Seal the joint between a motor's flat top and the small metal box that carries its power connector. Coordinates are from the box's centre, x across and y toward the motor's front.

The box's foot is 39 x 50 mm with 2 mm corners and walls 3 mm thick. Four metal feet stand in 5.1 mm seats at x ±13.5, y ±19.5, and hold the gap at 0.8 mm. Four M3 screws pass at x and y ±13.5. Inside, a 22 mm hole for the leads opens at 0, 1. An earth screw stands at 0, -15.5 on a bare seat 9 mm across, its lug pointing forward at 45 degrees and reaching 9 mm; nothing soft may get under it.

Expect splashes, some oil and 80 °C. 6,000 a year.

The feet fix the gap, so only the free thickness sets the squeeze: 1 mm sheet pressed to 0.8 is 20 per cent, whatever the screws' torque. NBR stands the oil and the heat.

The outline follows the foot, 39 x 50 mm. The opening joins a 26 mm circle round the lead hole to a window 17 x 42 mm. The window clears the earth seat by 1 mm at its end and keeps rubber from under the lug, so that joint is metal on metal. At both ends 4 mm of rubber is left, more than the box's 3 mm wall.

Four 5.1 mm holes let the feet through to their seats, and four of 3.4 mm pass the screws. The window is symmetrical, so the gasket fits either way round. A steel-rule die cuts everything in one stroke.

CAD program (CadQuery, mm):

```python
"""Box gasket."""

import cadquery as cq

CLEAR = {3: 3.4, 4: 4.5, 5: 5.5}  # ISO 273 clearance holes
FOOT_SEAT_D = 5.1
BOX_FOOT = (39, 50)
BOX_ROUND = 2
BOX_HOLE_D = 26
GASKET_T = 1
FOOT_AT = (13.5, 19.5)
GASKET_WINDOW = (17, 42, 2)
POWER_SHELL = dict(flange=35, gasket=36, holes=27, thread=28.6, pitch=1.41, plain=1, bore=24.5, barrel=25.4)


def square_holes(shell):
    half = shell["holes"] / 2
    return [(-half, -half), (half, -half), (half, half), (-half, half)]


def foot_places():
    return [(side * FOOT_AT[0], end * FOOT_AT[1]) for side, end in ((-1, -1), (1, -1), (1, 1), (-1, 1))]


width, length, corner = GASKET_WINDOW
window = cq.Workplane("XY").rect(width, length).extrude(GASKET_T).edges("|Z").fillet(corner)

gasket = (
    cq.Workplane("XY")
    .rect(*BOX_FOOT)
    .extrude(GASKET_T)
    .edges("|Z")
    .fillet(BOX_ROUND)
    .faces(">Z")
    .workplane(origin=(0, 0, GASKET_T))
    .hole(BOX_HOLE_D)
    .pushPoints(foot_places())
    .hole(FOOT_SEAT_D)
    .pushPoints(square_holes(POWER_SHELL))
    .hole(CLEAR[3])
    .cut(window)
)

result = gasket
```
